Battery current passes from a removable holder into a winder's body through two of these, so 200,000 are needed a year. Measure down from the edge of the body's wall, and out from its outer face, in mm.
- Wall: ABS, 1.3 thick, with a notch in its edge 2.2 wide and 0.7 deep. A floor lies 15 down.
- Holder's terminal: a flat plated face, 7.25 down and 5.15 out when the holder is home. It arrives square to the wall and may overrun by 0.3.
- A lead is soldered to the part on the inner side of the wall.
- Up to 1.5 A for a moment when the motor starts.
- The part is put in by hand before the case is closed, and must stay put while the lead is soldered.

Spring, conductor and solder tag can be one strip, so I use phosphor bronze, 0.3 mm thick and 2 mm wide, nickel plated and formed on a multi-slide.

The strip runs over the notch and down both sides of the wall. The inner leg is pinched to about 1.0 mm from the outer one, and has to spring open over the 1.3 mm wall; that grip holds the part without a screw. Its end flares away from the wall, which helps it on and gives the lead a tag.

The outer leg runs down almost to the floor and turns back up as a leaf, some 8 mm long, with a rounded crown 7.25 mm below the edge. That length gives it room to flex. The part is drawn almost as it sits against the holder: with the outer leg on the wall, the drawn crown is 5.3 mm out, and the holder presses it back the last 0.15 mm. In forming, the leaf is opened 10 degrees further, about 1.3 mm at the crown, so it presses when the holder is home and can still take the overrun.

CAD program (CadQuery, mm):

```python
"""Body terminal.

x runs up the wall, whose edge is at x = SEAM; z runs outward from the middle of the outer leg's thickness.
"""

import cadquery as cq

HEIGHT = 34
SEAM = HEIGHT / 2
ROWS = [SEAM - 7.25, SEAM + 7.25]
LEAF_T = 0.3
LEAF_R = 0.6
LEAF_W = 2
LEAF_LINE = [(11.5, -2.5), (13.5, -1.25), (16.8, -1.9), (16.8, 0), (2.2, 0), (2.2, 2.5), (ROWS[0], 5.06), (12, 4)]


def strip(line, t, r, plane="XZ"):
    """The edge view of sheet t thick, bent along this middle line to the inner radius r."""
    points = [cq.Vector(x, y) for x, y in line]
    runs = [b - a for a, b in zip(points, points[1:])]
    normals = [cq.Vector(-run.y, run.x).normalized() for run in runs]
    radius = r + t / 2

    # Each side holds its start, three points per bend, and its end
    sides = []
    for offset in (t / 2, -t / 2):
        side = [points[0] + normals[0] * offset]
        for corner, n1, n2 in zip(points[1:-1], normals, normals[1:]):
            turn = radius if n1.cross(n2).z > 0 else -radius
            centre = corner + (n1 + n2) * (turn / (1 + n1.dot(n2)))
            side += [centre - n * (turn - offset) for n in (n1, (n1 + n2).normalized(), n2)]
        side.append(points[-1] + normals[-1] * offset)
        sides.append([(p.x, p.y) for p in side])
    left, right = sides

    section = cq.Workplane(plane).moveTo(*right[0])
    for side in (left, right[::-1]):
        section = section.lineTo(*side[0])
        for start, middle, end in zip(side[1::3], side[2::3], side[3::3]):
            section = section.lineTo(*start).threePointArc(middle, end)
        section = section.lineTo(*side[-1])
    return section.close()


terminal = strip(LEAF_LINE, LEAF_T, LEAF_R).extrude(LEAF_W / 2, both=True)

result = terminal
```
